A robot's turning flange and the adapter plate of its tool both have a round recess, 125 H7 and 8 mm deep, and they face each other. Something has to centre one on the other while the plate is lifted on from below by hand. After that, six M12 screws on a 200 circle clamp the faces together and carry the load, and a dowel clocks them.

Inside the recess, the heads of the flange's own screws lie on a 90 circle, in spot faces 20 across. They and the drain plug in the middle should stay reachable with only the tool removed. The two faces must close fully. One per robot, 1,000 a year, indoors, with some oil about.

A loose ring lets both neighbours keep a plain recess, so the flange stays standard and other tools still fit it.

The outside is 124.84, which leaves 0.08 mm all round in each recess. That is close enough to bring the screws in line, and loose enough to go in by hand with a heavy plate below it. The length is 15.2 against 16 for the two recesses together, which leaves 0.8 mm. The general tolerance of ±0.2 on each of the three lengths can take up 0.6 of that; at least 0.2 mm is left, and the faces always meet first. A ring of 15.8 would leave only 0.2 mm, so it could be up to 0.4 mm too long and hold the faces apart.

The bore is 112. The spot faces of the flange's screws reach out to 90 + 20 = 110, so a spanner gets past the ring without taking it out. That leaves a wall of 6.4 mm, stiff enough to stay round when it is handled.

It carries no working load, because the screws clamp the faces. C45 is chosen to resist dents at the edges. It is turned with 0.8 mm chamfers outside, which lead it into both recesses.

CAD program (FreeCAD, mm):

```python
"""Centring ring."""

import FreeCAD as App
import Part
from FreeCAD import Vector

EASY = 0.08

TOOL_PILOT = 125


def bush(bore, outside, z0, z1, mouth=0.5, chamfer=0.8):
    r0, r1 = bore / 2, outside / 2
    section = [
        Vector(r0, 0, z0 + mouth),
        Vector(r0 + mouth, 0, z0),
        Vector(r1 - chamfer, 0, z0),
        Vector(r1, 0, z0 + chamfer),
        Vector(r1, 0, z1 - chamfer),
        Vector(r1 - chamfer, 0, z1),
        Vector(r0 + mouth, 0, z1),
        Vector(r0, 0, z1 - mouth),
    ]
    face = Part.Face(Part.makePolygon(section + section[:1]))
    return face.revolve(Vector(0, 0, 0), Vector(0, 0, 1), 360)


result = bush(112, TOOL_PILOT - 2 * EASY, -8, 7.2)  # 0.8 shorter than the two recesses, so that the faces meet first
Part.show(result)
```
